This length of a soft crawling and rolling robot flexes, and also holds the rigid block from which both of the robot's actuators pull. It measures 23.5 mm along a line 4.2 mm above the leg tips and rests bent 23 degrees toward the belly. Both ends continue into soft lengths 10 mm wide, 6.9 mm high in front and 7.3 behind.

The block's middle is 18.8 mm behind the front face. It is 4.7 mm long, reaches 3.1 mm up from the leg tips, and carries a half-elliptical hoop 8.4 mm wide and 3 high with an eye of 6 by 1.6. It is pulled forward or rearward with up to 0.78 N, and sideways with 1 N if the cable snags. Two strands, 0.62 mm thick, run 4 mm apart and 1.6 mm up. Their crimped ends, 1.4 mm thick, reach 1 mm out of the block in front and behind. A lamp 2.5 by 2 by 1.4 mm sits across each end joint, 2.6 mm up on the left flank, under a domed cover 3.6 mm wide that is sunk 0.4 mm into the flank. The yearly need is ten.

The block must stay put in a material soft enough to curl, so the chest is Shore 10A silicone cast round the block. Rubber fills the hoop's eye. Less the lead slit, 6.4 mm² runs through it, and a 1 N snag shears it at both ends of the eye with about 0.08 MPa. The hoop's crown lies 6.1 mm up, under 1.2 mm of rubber.

The gap for the block takes the place of one leg. Its front and rear walls are the seats for the pull, each backed by a 2 mm buttress that fills half of the next notch. The other legs are wedges at a pitch of 4.7 mm, so the belly folds and the back bends.

Two 1.5 mm channels pass the strands. A 1 mm slit takes the lamp leads, and behind the front lamp a small groove leads to it above the strands. Each end face cuts through a lamp pocket, of which the chest holds half. The chest is cast first, between two dams, and the neighbouring lengths are cast on to it.

CAD program (CadQuery, mm):

```python
"""Chest, cut from the whole body. The origin lies in its rear face, at the leg tips and midway across.
X runs level toward the tail and Z upright, as the robot stands."""

import math
import cadquery as cq

LENGTH = 100
BEND_H = 4.2
HEAD_RISE = 78  # slope of the bending line at the tip of the head
ARCS = [(24, 65), (10, 22), (10, -1), (20, 10), (36, -12)]  # length, and degrees turned toward the belly
WIDTH = 10
FLANK_H = 3
HEIGHTS = [(0, 5.5), (34, 7.3), (66, 7.3), (LENGTH, 6.8)]  # station, height of the back
MID = 47.5
LEG_PITCH = 4.7
LEG_TIP = 2.2
LEG_TIP_R = 1
NOTCH_H = 2.6  # to the point of the vee
NOTCH_R = 0.3
LEGS = [MID + k * LEG_PITCH for k in range(-5, 1)]
ANCHOR = MID - LEG_PITCH  # the anchor block stands in place of this leg
NOSE = 4
MARKER_PITCH = 5 * LEG_PITCH
CHEST = (MID - MARKER_PITCH, MID)
BORE_D = 1.5
COIL_H = 1.6
COIL_Y = 2
SLIT_W = 1
SEAT_W = 8
SEAT_H = 3
BUTTRESS_L = 2
PLAY = 0.1
HOOP_W = 8.4
HOOP_H = 3
HOOP_EYE_W = 6
HOOP_EYE_H = 1.6
MARKER_H = 2.6
EMITTER_L = 2.5  # subminiature T-3/4 package
EMITTER_W = 2
EMITTER_T = 1.4
JOINT_L = 3.5  # room for the solder joints on both pins
JOINT_W = 1.2
LEAD_ROOM = 0.3  # beside the emitter, for the lead of its further pin
LEAD_WAY = 0.6  # a groove from the pocket to the next notch, and through its root to the slit, clear of the coil
LEAD_WAY_H = 2.8
LEAD_WAY_DEPTH = 0.8
COVER_R = 1.8
COVER_SEAT = 0.4
SIDES = (-COIL_Y, COIL_Y)


def on_line(s, h, y=0):
    """The frame at a station, from the tip of the head."""
    x, z, slope = 0, 0, HEAD_RISE
    for arc in ARCS:
        length, turn = arc
        run = s if arc is ARCS[-1] else min(s, length)
        turned = turn * run / length
        chord = 2 * run / math.radians(turned) * math.sin(math.radians(turned / 2)) if turned else run
        x += chord * math.cos(math.radians(slope - turned / 2))
        z += chord * math.sin(math.radians(slope - turned / 2))
        slope, s = slope - turned, s - run
    return cq.Location((x, y, z), (0, 1, 0), -slope) * cq.Location((0, 0, h - BEND_H))


MID_X, _, MID_Z = on_line(MID, 0).toTuple()[0]
STANCE = cq.Location((-MID_X, 0, -MID_Z))


def station(s, h=0, y=0):
    return STANCE * on_line(s, h, y)


def height(s):
    (a, first), (b, second) = next(pair for pair in zip(HEIGHTS, HEIGHTS[1:]) if s <= pair[1][0])
    return first + (second - first) * (1 - math.cos(math.pi * (s - a) / (b - a))) / 2


def fibre(first, last, h, y=0):
    """The arcs that run beside the bending line between two stations."""
    joints = [sum(length for length, _ in ARCS[:k]) for k in range(1, len(ARCS))]
    stops = [first, *[s for s in joints if first < s < last], last]
    return [
        cq.Edge.makeThreePointArc(*[cq.Vector(*station(s, h, y).toTuple()[0]) for s in (a, (a + b) / 2, b)])
        for a, b in zip(stops, stops[1:])
    ]


ANCHOR_PLACE = station(ANCHOR, COIL_H)


def dome(top, bottom):
    """The body's section between two heights."""
    half = WIDTH / 2
    return (
        cq.Workplane("YZ")
        .moveTo(-half, FLANK_H)
        .lineTo(-half, bottom)
        .lineTo(half, bottom)
        .lineTo(half, FLANK_H)
        .ellipseArc(half, top - FLANK_H, 0, 180)
        .close()
        .val()
    )


def belly():
    """The air under the legs."""
    def at(s, h, along=0):
        x, _, z = (station(s, h) * cq.Location((along, 0, 0))).toTuple()[0]
        return x, z

    def round_off(air, spots, radius):
        edges = [air.edges(cq.selectors.NearestToPointSelector((x, 0, z))).val() for x, z in spots]
        return air.newObject(edges).fillet(radius)

    vees = [(at(a, 0, LEG_TIP / 2), at((a + b) / 2, NOTCH_H), at(b, 0, -LEG_TIP / 2)) for a, b in zip(LEGS, LEGS[1:])]
    front, rear = at(LEGS[0], 0, -LEG_PITCH), at(LEGS[-1], 0, 2 * LEG_PITCH)
    below = min(front[1], rear[1]) - NOTCH_H
    outline = [front, *[spot for vee in vees for spot in vee], rear, (rear[0], below), (front[0], below)]
    air = cq.Workplane("XZ", origin=(0, WIDTH, 0)).polyline(outline).close().extrude(2 * WIDTH)
    air = round_off(air, [spot for vee in vees for spot in vee[::2]], LEG_TIP_R)
    return round_off(air, [vee[1] for vee in vees], NOTCH_R)


def channel(first, last, y):
    path = cq.Wire.assembleEdges(fibre(first, last, COIL_H, y))
    section = cq.Wire.makeCircle(BORE_D / 2, path.startPoint(), path.tangentAt(0))
    return cq.Solid.sweep(section, [], path)


def slit(first, last):
    roof, floor = [fibre(first, last, h, SLIT_W / 2) for h in (BEND_H, -NOTCH_H)]
    front = cq.Edge.makeLine(floor[0].startPoint(), roof[0].startPoint())
    rear = cq.Edge.makeLine(roof[-1].endPoint(), floor[-1].endPoint())
    outline = cq.Wire.assembleEdges([*roof, rear, *reversed(floor), front])
    return cq.Solid.extrudeLinear(outline, [], cq.Vector(0, -SLIT_W, 0))


def marker_pocket():
    """The seat of a cover, the pocket of its emitter, and the leads' groove toward the tail."""
    groove = cq.Workplane(origin=(0, -COVER_SEAT, LEAD_WAY_H - MARKER_H)).box(
        LEG_PITCH / 2, LEAD_WAY_DEPTH, LEAD_WAY, centered=(False, False, True)
    )
    return (
        cq.Workplane("XZ")
        .circle(COVER_R)
        .extrude(2 * COVER_SEAT)
        .pushPoints([(0, 0)])
        .rect(EMITTER_L, EMITTER_W)
        .extrude(-EMITTER_T)
        .pushPoints([(0, 0)])
        .slot2D(JOINT_L, JOINT_W)
        .extrude(-EMITTER_T)
        .pushPoints([(0, EMITTER_W / 2)])
        .slot2D(EMITTER_L - 2 * LEAD_ROOM, 2 * LEAD_ROOM)
        .extrude(-EMITTER_T)
        .union(groove)
        .val()
    )


def anchor_gap():
    """The room of the anchor block and its hoop; the walls of the gap are the inner seats."""
    # The hoop bridges the slit, and ties the block's two sides together
    hoop = (
        cq.Workplane("YZ", origin=(-LEG_PITCH / 2, 0, SEAT_H / 2))
        .ellipse(HOOP_W / 2, HOOP_H)
        .ellipse(HOOP_EYE_W / 2, HOOP_EYE_H)
        .extrude(LEG_PITCH)
    )
    return (
        cq.Workplane(origin=(0, 0, -SEAT_H / 2))
        .box(LEG_PITCH, 2 * WIDTH, 2 * SEAT_H)
        .union(hoop)
        .val()
        .moved(ANCHOR_PLACE)
    )


# The domed back, lofted over the whole body
steps = 32
stations = [NOSE + (LENGTH - NOSE) * k / steps for k in range(steps + 1)]
sections = [dome(height(s), -LEG_TIP_R).moved(station(s)) for s in stations]
body = cq.Workplane(obj=cq.Solid.makeLoft(sections)).cut(belly())

# Buttresses on both sides of the anchor block
for x in (-(LEG_PITCH + BUTTRESS_L) / 2, (LEG_PITCH + BUTTRESS_L) / 2):
    buttress = cq.Workplane(origin=(x, 0, 0)).box(BUTTRESS_L, SEAT_W + PLAY, SEAT_H)
    body = body.union(cq.Workplane(obj=buttress.val().moved(ANCHOR_PLACE)))

# The leads' way through the root of the notch
lead_way = cq.Workplane(origin=(0, -WIDTH, -2 * LEAD_WAY)).box(
    LEAD_WAY, WIDTH, 2 * LEAD_WAY, centered=(True, False, False)
)
body = body.cut(
    cq.Workplane(obj=lead_way.val().moved(station(CHEST[0] + LEG_PITCH / 2, LEAD_WAY_H + LEAD_WAY / 2)))
)

# Coil channels and slit
first, last = CHEST[0] - 1, CHEST[1] + 1
for y in SIDES:
    body = body.cut(cq.Workplane(obj=channel(first, last, y)))
body = body.cut(cq.Workplane(obj=slit(first, last)))

# Anchor gap and marker pockets
body = body.cut(cq.Workplane(obj=anchor_gap()))
for s in CHEST:
    pocket = marker_pocket().moved(station(s, MARKER_H, COVER_SEAT - WIDTH / 2))
    body = body.cut(cq.Workplane(obj=pocket))

# The seams at both ends of the chest
for s, x in zip(CHEST, (-LENGTH / 2, LENGTH / 2)):
    rest = cq.Workplane(origin=(x, 0, 0)).box(LENGTH, 2 * LENGTH, 2 * LENGTH)
    body = body.cut(cq.Workplane(obj=rest.val().moved(station(s))))

result = body
```
